Tyres for a four-wheeled indoor toy that weighs up to 700 g; 400,000 a year.

Use the wheel's axis as z, from the rim's inner face. The rim's seat is 37 across from z = 5.5 to 18.7 and tapers by about 0.2 toward the outer end. At z = 5.5 the rim has a shoulder 42.6 across. At z = 18.7 a cover, 40.4 across, is glued on after the tyre and closes that side. The axle runs 22.5 above the floor.

A driven wheel passes on up to 0.04 N m in either direction, and the tyre mustn't creep round on its seat. It should grip smooth floors and leave no marks. Two of the four wheels skid sideways when the toy turns, so avoid a sharp edge at the tread. An assembler fits it by hand.

Grip on smooth floors asks for a soft material, and hand fitting for one that stretches. TPE does both and moulds on ordinary machines.

The drive asks for 0.04 N m/22.5 mm = 1.8 N at the floor. To keep the tyre from creeping, its bore is 0.4 smaller in radius than the seat, 18.1 against 18.5. That is a stretch of about 2%, easy to push on by hand. The bore has the seat's taper, so it grips along its whole width.

The tyre is 13.2 wide and fills the gap between shoulder and cover, which trap it without glue. Its tread is a smooth arch, 45 across at z = 11.5. It falls to 43 at the shoulder and 41 at the cover, 0.2 and 0.3 proud of them in radius, so that the tyre hides their edges. With no corner at the tread, it slides sideways evenly in a turn. The mould parts on the crown.

The model, in CadQuery:

```python
"""Tyre."""

import math

import cadquery as cq

WHEEL = 45
DISC_BAND, TYRE_SEAT, TYRE_SIDES, TYRE_CROWN, DOME_EDGE = (19, 21.3), 18.5, (5.5, 18.7), 11.5, 20.2
TYRE_STRETCH = 0.4  # on the radius


def crown_arc_middle(x, z):
    """Middle of the arc that leaves the crown upright and ends at (x, z)."""
    dx, dz = WHEEL / 2 - x, z - TYRE_CROWN
    radius = (dx**2 + dz**2) / (2 * dx)
    angle = math.atan2(dz, radius - dx) / 2
    return (WHEEL / 2 - radius + radius * math.cos(angle), TYRE_CROWN + radius * math.sin(angle))


start, end = TYRE_SIDES
crown = (WHEEL / 2, TYRE_CROWN)
lower = (DISC_BAND[1] + 0.2, start)
upper = (DOME_EDGE + 0.3, end)

tyre = (
    cq.Workplane("XZ")
    .moveTo(*crown)
    .threePointArc(crown_arc_middle(*lower), lower)
    .lineTo(TYRE_SEAT - TYRE_STRETCH, start)
    .lineTo(TYRE_SEAT - TYRE_STRETCH - 0.12, end)
    .lineTo(*upper)
    .threePointArc(crown_arc_middle(*upper), crown)
    .close()
    .revolve(360, (0, 0, 0), (0, 1, 0))
)

result = tyre
```
